A spring must push open the handles of a rivet gun after each squeeze. It sits on the 7 mm pivot pin, between lever cheeks 15.2 mm apart, and pushes on the insides of two channel backs that run down from the pivot. The frame's is 23 mm in front of the pin's axis. The lever's is 13.2 mm behind it when latched, leaning 3° away downwards.

The lever swings 30° open from there and 1° further shut. At full opening the spring must still give at least 300 N mm, to overcome the jaw spring. A plate crosses the frame's channel 58 mm below the pin, and a sliding part passes above, down to 5.8 mm over the pin's axis. Three spare nosepieces with 8 mm threads are screwed through the middle of the frame's back, 15, 33.5 and 52 mm below the pin, and stand up to 12 mm into the channel. Quantity: 50,000 a year, used in damp places.

A torsion spring with two straight legs fits this gap with no hooks or holes. I use 2 mm spring steel wire, with a 10 mm mean diameter and about 5.4 turns when latched, as the program draws it. It must be coiled 62° more open than that: to 10.3 mm, in 5.24 turns, with the legs 95° apart. The coil is 13.4 mm wide, inside the 15.2 mm available.

With its 48 mm legs counted in, the rate is about 14 N mm per degree. Wound 62° when latched, it gives 870 N mm. At 30° open 32° remain, or 450 N mm, which is over the need. Bending stress when latched is 32 x 870 / (π x 2³) = 1110 MPa before the allowance for curvature, which is high but usual for stress-relieved spring wire.

The 8 mm bore lets the coil hang 0.45 mm low on the pin, so its top passes 0.3 mm under the sliding part. The legs touch the channels 43 to 47 mm down, clear of the plate. With the coil central, the front leg passes 0.7 mm beside the middle nosepiece's thread, and lands between the lower two. But the cheeks leave the coil (15.2 - 13.4) / 2 = 0.9 mm of play to each side, so they don't keep the leg off that thread. The coil must be wider than drawn: 14.4 mm when latched, with a pitch of 2.3 mm instead of 2.1. The leg then passes 14.4 / 2 - 2 - 4 = 1.2 mm beside the thread, and the play is only 0.4 mm. Blackening and oil protect the wire.

CAD program (FreeCAD, mm):

```python
"""Handle spring, drawn latched. As coiled, its legs stand 62 degrees further apart.

The origin is on the coil's axis, 0.45 mm below the pin's; x runs back to the lever, y up and z along the pin.
The pivot and the lever's back are given in the tool's own x and z, which are x and y here.
"""

from math import acos, atan2, cos, degrees, hypot, radians, sin
import FreeCAD as App
import Part
from FreeCAD import Vector

PIVOT = (25, 218)  # x, z
SHEET = 2
BOW_R, BOW_X, BOW_Z = 260, 59, 36  # the arc of the web under the grip, and its outermost point
BOW_CENTRE = (BOW_X - BOW_R, BOW_Z)
BOW_START = 14
NECK_R, WEB_LEAN = 260, 3  # the reverse curve, and the straight web above it
HANDLE_WIRE, COIL_R, COIL_PITCH, COIL_TURNS, LEG_L = 2, 5, 2.1, 5, 48
COIL_AT = (PIVOT[0], PIVOT[1] - 0.45)  # the coil hangs loose on the pivot pin


def polar(length, angle):
    return Vector(length * cos(radians(angle)), length * sin(radians(angle)), 0)


def lever_web_end():
    """The end of the line of the lever's back, beyond its head."""
    neck_centre = Vector(*BOW_CENTRE, 0) + polar(BOW_R + NECK_R, BOW_START)
    neck_end = neck_centre - polar(NECK_R, WEB_LEAN)
    return neck_end + polar(105, 90 + WEB_LEAN)


def handle_spring_coil():
    """About z. A leg comes up from the body's web, winds over the pivot and goes down to the lever's web."""
    reach, offset = hypot(LEG_L, COIL_R), degrees(atan2(COIL_R, LEG_L))
    web = lever_web_end()
    to_body = COIL_AT[0] - SHEET - HANDLE_WIRE / 2
    to_lever = (web.x - COIL_AT[0]) * cos(radians(WEB_LEAN)) + (web.y - COIL_AT[1]) * sin(radians(WEB_LEAN)) - SHEET - HANDLE_WIRE / 2
    body_leg = 90 - degrees(acos(to_body / reach)) - offset
    lever_leg = 90 - degrees(acos(to_lever / reach)) - offset + WEB_LEAN
    turns = COIL_TURNS + (180 - body_leg - lever_leg) / 360
    height = turns * COIL_PITCH
    helix = Part.makeHelix(COIL_PITCH, height, COIL_R)
    helix.Placement = App.Placement(Vector(0, 0, -height / 2), App.Rotation(Vector(0, 0, 1), lever_leg))
    return helix


coil = handle_spring_coil()
edge = coil.Edges[0]
start, end = edge.tangentAt(edge.FirstParameter), edge.tangentAt(edge.LastParameter)
section = Part.Circle(edge.valueAt(edge.FirstParameter), start, HANDLE_WIRE / 2)
winding = Part.Wire(coil.Edges).makePipeShell([Part.Wire(section.toShape())], True, True)

# the legs run on straight from the two ends of the coil, square to its axis
lever_dir = Vector(-start.x, -start.y, 0).normalize()
body_dir = Vector(end.x, end.y, 0).normalize()
faces = sorted(winding.Faces, key=lambda face: face.CenterOfMass.z)
spring = winding
for face, direction in ((faces[0], lever_dir), (faces[-1], body_dir)):
    leg = face.extrude(direction * LEG_L)
    spring = spring.fuse(leg)

result = spring
Part.show(result)
```
